The fixed foot of a bench-top six-axis arm stands in a splashed, daily wiped tea booth, and 400 are needed a year. From the turning axis and the counter (z = 0), it takes four M10 anchors on a 170 mm square; a Ø113 reducer ring seated at z 167, with twelve M5 and a 5 mm pin on Ø98 and a Ø45 shaft passing down; a Ø172 lip seal against a Ø180 skirt at z 189.5; and a 60 mm square motor at y 74.4, hanging from z 128 to 8, whose bracket has two M6 at x ±38.25, y 51.9 under z 157. It also carries a stop lever on a 12 mm pivot at y 163, z 170, between two rubber blocks; a 130 × 144 mm socket panel at y 175; valves at x −77 on M4 at y 139, z 73 and 123; a hose clip, a harness tie and a bottom cover, and bears 340 N m in twist or tipping. Two 6 mm dowels at x ±97 place it on the counter. A 5 mm pin through the shoulder, the link above, sets the zero of the turning axis, J1, at x 64.3, y 76.6, z 173. Two M8 plugs sit in the front of the body.

The base must be a stiff foot, a reducer housing and a motor box in one. I sand-cast it in A356 round one core: 400 a year pays for a pattern, and milling such a hollow from a block would waste most of it.

Tipping puts 340 / (2 × 0.17) = 1.0 kN on each anchor, so the foot is 14 mm thick under the screw heads and about 216 mm square. Scoops above the anchors give each screw head a 22 mm seat and room for the key.

The body flares from the square foot to a round top at the seam, with walls of 5 to 6 mm. Inside the top a 7.5 mm deck carries a cup 129 mm across, with 8 mm sides and a 12.5 mm floor, spot-faced to 10 mm under the screw heads. The reducer's ring sits in the cup on this floor, and its twelve screws come from below.

A box at the rear, open below, lets the motor in from underneath. Valves, clip and stop get raised pads, so that little has to be milled there. The M10 hole under the stop's pivot opens into the box: its screw ends at z 142.2, and the panel's window, whose top is at z 141, leaves no depth for a blind end. Splashes would creep down the thread to the motor and sockets, so I have the screw put in with thread sealant, and with fresh sealant whenever it has been out.

CAD program (CadQuery, mm):

```python
"""Base."""

import math
import cadquery as cq

STOCK = 2.5
WALL = 5
DRAFT = math.tan(math.radians(1.3))
LEAD = 0.5
PITCH = {3: 0.5, 4: 0.7, 5: 0.8, 6: 1, 8: 1.25, 10: 1.5}
CLEAR = {3: 3.4, 4: 4.5, 5: 5.5, 6: 6.6, 8: 9, 10: 11}
PIN_DEPTH = 5
CENTRE = [(0, 0)]


class Side:
    """A flat face square to an axis: the way it looks and where it lies. Spots on it are (x, y), (x, z) or (y, z)."""

    def __init__(self, way, at):
        self.way = way
        self.at = at

    @property
    def axis(self):
        return cq.Vector({"X": (1, 0, 0), "Y": (0, 1, 0), "Z": (0, 0, 1)}[self.way[1]])

    @property
    def normal(self):
        return self.axis * (1 if self.way[0] == "+" else -1)

    @property
    def plane(self):
        return cq.Plane.named({"X": "YZ", "Y": "XZ", "Z": "XY"}[self.way[1]], (self.axis * self.at).toTuple())

    def out(self, by):
        return Side(self.way, self.at + by * (1 if self.way[0] == "+" else -1))

    def behind(self, by):
        """The opposite face of a wall that is so thick."""
        return Side({"+": "-", "-": "+"}[self.way[0]] + self.way[1], self.out(-by).at)

    def places(self, spots):
        return [cq.Plane(self.plane.toWorldCoords(spot), normal=self.normal).location for spot in spots]


def polar(r, angle, centre=(0, 0)):
    return centre[0] + r * math.cos(math.radians(angle)), centre[1] + r * math.sin(math.radians(angle))


def ring(pcd, count, turn=0):
    """A bolt circle whose holes straddle the direction turn."""
    return [polar(pcd / 2, turn + (k + 0.5) * 360 / count) for k in range(count)]


def turned(spots, angle, centre):
    """Spots, or the circles of an outline, turned about their origin and set down at centre."""
    return [(*polar(b, angle + 90, polar(a, angle, centre)), *rest) for a, b, *rest in spots]


def oblong(a0, a1, b0, b1, r):
    """An outline is a list of circles (a, b, radius), anticlockwise, that a band runs round."""
    return [(a1 - r, b0 + r, r), (a1 - r, b1 - r, r), (a0 + r, b1 - r, r), (a0 + r, b0 + r, r)]


def disc(d, centre=(0, 0)):
    return [(*centre, d / 2)]


def slot(a, b, width):
    return [(*a, width / 2), (*b, width / 2)]


def arcs(circles, inset=0):
    """Start, middle and end of the outline's arc on each circle."""
    circles = [(a, b, r - inset) for a, b, r in circles]
    ways = [math.atan2(q[1] - p[1], q[0] - p[0]) - math.acos(max(-1, min(1, round((p[2] - q[2]) / math.dist(p[:2], q[:2]), 9))))
            for p, q in zip(circles, circles[1:] + circles[:1])]
    found = []
    for (a, b, r), start, end in zip(circles, ways[-1:] + ways[:-1], ways):
        sweep = (end - start) % math.tau
        found.append([(a + r * math.cos(t), b + r * math.sin(t)) for t in (start, start + sweep / 2, end)])
    return found


def outline(side, circles, inset=0):
    sketch = cq.Workplane(side.plane)
    if len(circles) == 1:
        a, b, r = circles[0]
        return sketch.moveTo(a, b).circle(r - inset)
    found = arcs(circles, inset)
    sketch = sketch.moveTo(*found[0][0]).threePointArc(*found[0][1:])
    for start, middle, end in found[1:]:
        sketch = sketch.lineTo(*start).threePointArc(middle, end)
    return sketch.close()


def lofted(sections):
    """A solid through sections, each (side, outline, inset)."""
    return cq.Solid.makeLoft([outline(*section).val() for section in sections], True)


def prism(side, circles, height, inset=0):
    """An outline raised from a side, or sunk into it by a negative height."""
    return outline(side, circles, inset).extrude(height * side.normal.dot(side.plane.zDir))


def drafted(side, circles, height, inset=0, slope=DRAFT):
    """The same, narrowing as it goes."""
    return lofted([(side, circles, inset), (side.out(height), circles, inset + abs(height) * slope)])


def spun(profile):
    """A solid of revolution about Z, from its corners (radius, z)."""
    return cq.Workplane("XZ").polyline(profile).close().revolve(360, (0, 0, 0), (0, 1, 0))


def placed(tool, places):
    return cq.Workplane("XY").newObject([tool.val().moved(place) for place in places])


def bored(side, spots, d, depth, lead=0, above=0):
    mouth = [(d / 2 + lead, above), *([(d / 2 + lead, 0)] if lead and above else []), *([(d / 2, -lead)] if lead else [])]
    return placed(spun([(0, above), *mouth, (d / 2, -depth), (0, -depth)]), side.places(spots))


def tap_drill(m):
    return round(m - PITCH[m], 1)


def drill_depth(m, depth):
    return depth + 3 * PITCH[m]


def tap_shape(m, depth):
    core, floor = tap_drill(m) / 2, drill_depth(m, depth)
    return spun([(0, 0), (m / 2, 0), (m / 2, -depth), (core, -depth), (core, -floor), (0, -floor - core / math.tan(math.radians(70)))])


def tapped(side, spots, m, depth):
    return placed(tap_shape(m, depth), side.places(spots))


class Reducer:
    """Hollow strain-wave unit. Z runs from the output flange's face through the fixed ring and the housing's wall."""

    def __init__(self, flange_t, ring_d, ring_l, ring_pcd, screw, count, shaft, wall):
        self.flange_t = flange_t
        self.ring_d = ring_d
        self.ring_l = ring_l
        self.ring_pcd = ring_pcd
        self.screw = screw
        self.count = count
        self.shaft = shaft
        self.wall = wall

    @property
    def length(self):
        return self.flange_t + self.ring_l

    def ring_pin(self, motor_way=0):
        """The ring's pin hole, opposite the motor."""
        return [polar(self.ring_pcd / 2, motor_way + 180)]


class Stage:
    """A toothed belt stage: teeth of both pulleys and the belt's length."""

    def __init__(self, small, large, length):
        self.small = small
        self.large = large
        self.length = length

    @property
    def span(self):
        free = self.length - BELT_PITCH * (self.small + self.large) / 2
        step = BELT_PITCH * (self.large - self.small) / math.pi
        return round((free + math.sqrt(free**2 - 2 * step**2)) / 4, 1)


class Bracket:
    """A motor's bridge over its belt. X runs away from the joint, Z away from the wall."""

    def __init__(self, leg, half, run, slots):
        self.leg = leg
        self.half = half
        self.run = run
        self.slots = slots

    @property
    def holes(self):
        return [(x, way * (self.leg + self.half) / 2) for x in self.slots for way in (1, -1)]


BELT_PITCH = 5
UNIT_32 = Reducer(flange_t=18, ring_d=113, ring_l=26, ring_pcd=98, screw=5, count=12, shaft=45, wall=10)
MAIN_STAGE = Stage(24, 36, 300)
LARGE_BRACKET = Bracket(leg=31.5, half=45, run=(-31, -9), slots=(-22.5,))
BRACKET_THREAD = {6: 12, 4: 9.5}
TIE_FOOT = 25
TIE_HOLES = [(11, 0), (20, 0)]


def bracket_pad(bracket, stage, angle, centre):
    """The machined seat of a bracket's two feet, and their tapped holes."""
    at = polar(stage.span, angle, centre)
    seat = oblong(bracket.run[0] - 6, bracket.run[1] + 6, -bracket.half - 1.5, bracket.half + 1.5, 8.5)
    return turned(seat, angle, at), turned(bracket.holes, angle, at)


BASE_TOP, BASE_FOOT, BASE_D = Side("+Z", 188), Side("-Z", 0), 177
FOOT_HALF, FOOT_T, FOOT_R, FLARE_R, SCOOP_D = 107, 14, 20, 62, 36
ANCHORS, ANCHOR_SEAT, ANCHOR_ROOM = [(x, y) for x in (-85, 85) for y in (-85, 85)], 22, 90  # M10 on a square of 170
BASE_DOWELS, DOWEL_D = [(-97, 0), (97, 0)], 6
BOX_HALF, BOX_ROOF, BOX_REAR = 76, Side("+Z", 164), Side("+Y", 175)  # the box for the J1 motor and the sockets
HATCH = [(30, -30, 48), (40, 144, 14), (-40, 144, 14), (-30, -30, 48)]
HATCH_LAP = 13
HATCH_SEAT = Side("-Z", 6)
HATCH_HOLES = [(way * x, y) for x, y in ((30, -84.5), (83.5, -20), (61.5, 135)) for way in (1, -1)]
PANEL_WINDOW = oblong(-51, 51, 22, 141, 8)
PANEL_HOLES = [(x, z) for x in (-58, 58) for z in (17, 82, 147)]
J1_FACE, J1_MOTOR_WAY = Side("-Z", 211), 90
J1_WALL = J1_FACE.out(UNIT_32.length + UNIT_32.wall)
J1_SEAL, J1_RECESS = 172, 4.5
J1_PAD, J1_PAD_HOLES = bracket_pad(LARGE_BRACKET, MAIN_STAGE, J1_MOTOR_WAY, (0, 0))
STOP_SEAT, STOP_PIVOT, PIVOT_D, PIVOT_L, PIVOT_THREAD = Side("+Z", 170), (0, 163), 12, 30, 16  # ISO 7379 shoulder screw, M10
LEVER_HALF = 10
LEVER_HIGH = 18
LEVER_PLAY = 0.2
BLOCK_T, BLOCK_Y, BLOCK_L, STOP_HALF = 20, 108, 30, 56
STOP_ROOM = oblong(-LEVER_HALF - BLOCK_T, LEVER_HALF + BLOCK_T, 93, 188, 8.5)
PIVOT_SINK = PIVOT_L - LEVER_HIGH - LEVER_PLAY
ZERO_R, ZERO_PIN, ZERO_ANGLE, ZERO_SEAT = 100, 5, 50, Side("+Z", 173)  # J1 is mastered by a pin through the shoulder's lug into this boss
ZERO_HOLE = polar(ZERO_R, ZERO_ANGLE)
GREASE_ANGLE, GREASE_HEIGHTS, GREASE_R, GREASE_THREAD = -60, (174, 153), (89.5, 92.5), 10  # the reducer is greased for life, so these two M8 ports end blind
VALVE_SIDE, VALVE_HOLES = Side("-X", -77), [(139, 73), (139, 123)]
CLIP_SEAT = Side("-X", -97.5)
CLIP_AT = (45, 98)
CLIP_REACH = 13
CLIP_THREAD = 9.5
CLIP_HOLE, CLIP_PAD = (CLIP_AT[0], CLIP_AT[1] - CLIP_REACH), turned(oblong(-13, 13, -22, 22, 5.5), 0, CLIP_AT)
BASE_TIE, BASE_TIE_AT, BASE_TIE_WAY = Side("-Z", 12.5), (-51, 30), 205  # the harness leaves this tie toward the axis


def tie_holes(at, way):
    return turned(TIE_HOLES, way, at)


def tie_seat(at, way):
    return turned(oblong(-4, TIE_FOOT + 3, -8, 8, 4), way, at)


def tie_lug(at, way, reach):
    return turned(oblong(5, reach, -8, 8, 4), way, at)


GREASE_PLACES = [cq.Plane((*polar(r, GREASE_ANGLE), z), normal=(*polar(1, GREASE_ANGLE), 0)).location for r, z in zip(GREASE_R, GREASE_HEIGHTS)]


def flare(inset=0, top=BASE_TOP.out(STOCK)):
    """The base's body: a rounded square at the foot that runs into the round of the J1 seam."""
    low, share = Side("+Z", FOOT_T - 2), (top.at - FOOT_T) / (BASE_TOP.at - FOOT_T)
    half = FOOT_HALF - 2 + (BASE_D / 2 - FOOT_HALF + 2) * share
    corner = min(FLARE_R + (BASE_D / 2 - 1 - FLARE_R) * share, half - 0.5)
    return lofted([(low, oblong(2 - FOOT_HALF, FOOT_HALF - 2, 2 - FOOT_HALF, FOOT_HALF - 2, FLARE_R), inset), (top, oblong(-half, half, -half, half, corner), inset)])


def scoops(grow=0):
    return cq.Workplane("XY").newObject(
        [drafted(Side("+Z", FOOT_T + 1 - 2 * grow), slot((x, y), (1.3 * x, 1.3 * y), SCOOP_D + 2 * grow), 170, slope=-DRAFT) for x, y in ANCHORS]
    )


def base_form():
    sole, roof = Side("+Z", -STOCK), BOX_ROOF.out(-4)
    box = oblong(-BOX_HALF, BOX_HALF, 0, BOX_REAR.at + 5.6, 12)
    boss = ZERO_SEAT.at + STOCK - roof.at
    form = (
        cq.Workplane(obj=flare())
        .cut(scoops())
        .union(drafted(sole, oblong(-FOOT_HALF, FOOT_HALF, -FOOT_HALF, FOOT_HALF, FOOT_R), FOOT_T + 2 + STOCK, -1))
        .union(lofted([(sole, box, 0), (BOX_ROOF.out(-5), box, 3.7), (BOX_ROOF.out(-2.5), box, 4.6), (BOX_ROOF.out(-1), box, 7.5)]))
        .union(drafted(roof, oblong(-STOP_HALF - 1, STOP_HALF + 1, 102, BOX_REAR.at - 1, 6), STOP_SEAT.at + STOCK - roof.at))
    )
    for way in (1, -1):
        block = oblong(*sorted((way * (LEVER_HALF + BLOCK_T - 3), way * STOP_HALF)), BLOCK_Y - 4, BLOCK_Y + BLOCK_L + 4, 4)
        form = form.union(drafted(roof, block, STOP_SEAT.at + LEVER_HIGH - roof.at))
    return (
        form.union(cq.Solid.makeCone(7, 7 - boss * DRAFT, boss, cq.Vector(*ZERO_HOLE, roof.at), cq.Vector(0, 0, 1)))
        .union(drafted(sole, oblong(VALVE_SIDE.at - 5, -60, 114, 164, 6), 130))  # pad for the valves
        .union(drafted(sole, oblong(CLIP_SEAT.at - 5, -85, CLIP_AT[0] - 10, CLIP_AT[0] + 10, 4), CLIP_AT[1] + 10))  # pad for the clip
    )


def base_room():
    hub = J1_WALL.out(STOCK)
    return (
        cq.Workplane(obj=flare(WALL + 1, BASE_TOP.out(-12)))
        .union(drafted(Side("+Z", FOOT_T - 2), oblong(-BOX_HALF, BOX_HALF, 40, BOX_REAR.at - 5, 14), BOX_ROOF.at - FOOT_T - 5, WALL + 1))
        .cut(scoops(WALL))
        .cut(prism(Side("-Z", FOOT_T + 3), oblong(-120, 120, -120, 190, 5), 10))
        .union(prism(BASE_FOOT.out(STOCK), HATCH, -FOOT_T - 10))
        .union(prism(BOX_REAR.out(8), PANEL_WINDOW, -30, STOCK))
        .union(prism(VALVE_SIDE.out(-7), oblong(117, 161, 20, 124, 8), -10))  # the valves' pad is cored from behind
        .cut(prism(VALVE_SIDE, disc(12, VALVE_HOLES[0]), -12))
        .cut(prism(VALVE_SIDE, disc(12, VALVE_HOLES[1]), -12))
        .cut(prism(CLIP_SEAT, disc(12, CLIP_HOLE), -14))
        .cut(prism(hub, disc(UNIT_32.ring_d + 16), -40))
        .cut(prism(hub, oblong(-50, 50, 30, 80, 8), -40))
        .cut(prism(STOP_SEAT.behind(PIVOT_SINK + PIVOT_THREAD), slot(STOP_PIVOT, (0, BOX_REAR.at), 26), -40))
        .cut(prism(Side("-Z", GREASE_HEIGHTS[1] - 8), slot(polar(76, GREASE_ANGLE), polar(100, GREASE_ANGLE), 16), -40))
        .cut(prism(BASE_TIE.out(STOCK), tie_lug(BASE_TIE_AT, BASE_TIE_WAY, 60), -15))
    )


def wall_bore(unit):
    return unit.shaft + 6


part = (
    base_form()
    .cut(base_room())
    .cut(prism(BASE_FOOT, oblong(-120, 120, -120, 195, 5), 8))
    .cut(prism(BASE_FOOT, HATCH, -HATCH_SEAT.at, -HATCH_LAP))
    .cut(tapped(HATCH_SEAT, HATCH_HOLES, 4, 7.5))
    .cut(bored(BASE_FOOT, ANCHORS, CLEAR[10], FOOT_T + 3))
    .cut(bored(BASE_FOOT, BASE_DOWELS, DOWEL_D, 9))
    .cut(prism(BASE_TIE, tie_seat(BASE_TIE_AT, BASE_TIE_WAY), BASE_TIE.at))
    .cut(tapped(BASE_TIE, tie_holes(BASE_TIE_AT, BASE_TIE_WAY), 3, 7))
    .cut(bored(J1_WALL, ring(UNIT_32.ring_pcd, UNIT_32.count), 12, 0, above=6))
    .cut(prism(J1_WALL, J1_PAD, 4))
    .cut(tapped(J1_WALL, J1_PAD_HOLES, 6, BRACKET_THREAD[6]))
    .cut(prism(BASE_TOP, disc(BASE_D + 10), 8))
    .cut(bored(BASE_TOP, CENTRE, J1_SEAL, J1_RECESS, LEAD))
)

# The seat of the reducer's fixed ring behind the housing's wall, with the holes for its screws and input shaft.
floor = J1_WALL.behind(UNIT_32.wall)
above = BASE_TOP.at - J1_RECESS - floor.at
part = (
    part.cut(bored(floor.out(above), CENTRE, UNIT_32.ring_d, above, LEAD))
    .cut(bored(floor, CENTRE, wall_bore(UNIT_32), UNIT_32.wall + STOCK + 1))
    .cut(bored(floor, ring(UNIT_32.ring_pcd, UNIT_32.count, J1_MOTOR_WAY), CLEAR[UNIT_32.screw], UNIT_32.wall + 1))
    .cut(bored(floor, UNIT_32.ring_pin(J1_MOTOR_WAY), UNIT_32.screw, PIN_DEPTH))
)

part = (
    part.cut(bored(Side("+Z", FOOT_T), ANCHORS, ANCHOR_SEAT, 0, above=ANCHOR_ROOM))
    .cut(prism(STOP_SEAT, STOP_ROOM, LEVER_HIGH + 1))
    .cut(bored(STOP_SEAT, [STOP_PIVOT], PIVOT_D, PIVOT_SINK, LEAD))
    .cut(bored(STOP_SEAT.out(-PIVOT_SINK), [STOP_PIVOT], 10, PIVOT_THREAD + 2))  # opens into the box, so the screw goes in with thread sealant
    .cut(bored(ZERO_SEAT, [ZERO_HOLE], 15, 0, above=4))
    .cut(bored(ZERO_SEAT, [ZERO_HOLE], ZERO_PIN, 8))
    .cut(prism(BOX_REAR, oblong(-90, 90, -10, 175, 5), 8))
    .cut(prism(BOX_REAR, PANEL_WINDOW, -16))
    .cut(tapped(BOX_REAR, PANEL_HOLES, 4, 7.5))
    .cut(prism(VALVE_SIDE, oblong(111, 170, -10, 135, 5), 8))
    .cut(tapped(VALVE_SIDE, VALVE_HOLES, 4, 6))
    .cut(prism(CLIP_SEAT, CLIP_PAD, 6))
    .cut(tapped(CLIP_SEAT, [CLIP_HOLE], 4, CLIP_THREAD))
    .cut(placed(spun([(0, 4), (7, 4), (7, 0), (0, 0)]), GREASE_PLACES))
    .cut(placed(tap_shape(8, GREASE_THREAD), GREASE_PLACES))
)

result = part
```
